A wheeled turntable stands on a steel cabinet. Design its front and two sides.

Heights are from the floor. The top plate, 720 mm wide and 690 mm deep, has its underside at 635.5 mm and must be flush with the walls. The floor plate fits inside the walls, with its underside at 130 mm. The back panel exists already: it folds forward and covers the last 90 mm of each side.

The front carries two electrical fittings, placed from its middle. A switch sits 290 mm to the left at 530 mm, with M5 screws 35 mm above and below and an M20 cable gland at its centre. A power inlet sits 88 mm to the left at 485 mm, with M5 screws 24 mm to either side.

The top brings about 700 N onto the walls, and people push the cabinet about. It stands in metal dust. 200 a year.

Three walls can be one sheet with two folds, which saves two corner welds and closes those corners to dust. I laser-cut it from 3.04 mm mild steel, fold it, and weld it to top, floor and back. The 700 N is nothing for these walls; the thickness serves the welds to the much heavier plates and resists knocks.

The wall is 505.5 mm high, from the floor plate's underside to the top plate's. Outside it measures 720 mm across the front and 600 mm along each side, where it meets the back panel on a flat, straight seam. The inner bend radius equals the sheet thickness.

All holes are in the front and are cut while the sheet is flat: four of 5.5 mm for the M5 screws and one of 20.5 mm for the gland. They lie far from the folds, so bending doesn't distort them.

The model, in OpenSCAD:

```openscad
/*
Cabinet shell, drawn lying on its left side (left and right as seen from the front).

x runs forward from the rear edge of the sides, y down from the walls' half height, 382.7 above the floor, and z to the right from the outside of the left wall.
*/

$fn = 96;
eps = 0.01;

CLEARANCE_M5 = 5.5;

CABINET_WIDE = 720;
CABINET_DEEP = 690;
CABINET_Z = 130;
TABLE_TOP = 645;
WALL = 3.04;
TOP_THICK = 9.53;
WALL_HIGH = TABLE_TOP - TOP_THICK - CABINET_Z;
WALL_MIDDLE = CABINET_Z + WALL_HIGH / 2;
SWITCH_AT = [-290, 530];
SOCKET_AT = [-88, 485];
FITTING_SPOTS = [
    SWITCH_AT + [0, 35],
    SWITCH_AT - [0, 35],
    SOCKET_AT - [24, 0],
    SOCKET_AT + [24, 0]
];
GLAND_HOLE = 20.5;
FRONT_FLAT = CABINET_WIDE - 4 * WALL;
BACK_RETURN = 90;    // the shell and the back meet so far from the rear corners
SIDE_DEEP = CABINET_DEEP - BACK_RETURN;
SIDE_FLAT = SIDE_DEEP - 2 * WALL;

// The area within the bends, running out past the rear edge of the sides
module bend_outline(radius) {
    offset(r = radius)
        translate([-WALL, 2 * WALL])
            square([SIDE_FLAT + WALL, FRONT_FLAT]);
}

module shell_profile() {
    intersection() {
        square([SIDE_DEEP, CABINET_WIDE]);
        difference() {
            bend_outline(2 * WALL);
            bend_outline(WALL);
        }
    }
}

// A hole through the front, at [across from the middle, height above the floor]
module front_hole(spot, d) {
    translate([SIDE_DEEP - WALL - eps, WALL_MIDDLE - spot[1], CABINET_WIDE / 2 + spot[0]])
        rotate([0, 90, 0])
            cylinder(h = WALL + 2 * eps, d = d);
}

difference() {
    rotate([90, 0, 0])
        linear_extrude(height = WALL_HIGH, center = true)
            shell_profile();

    for (spot = FITTING_SPOTS)
        front_hole(spot, CLEARANCE_M5);
    front_hole(SWITCH_AT, GLAND_HOLE);
}
```
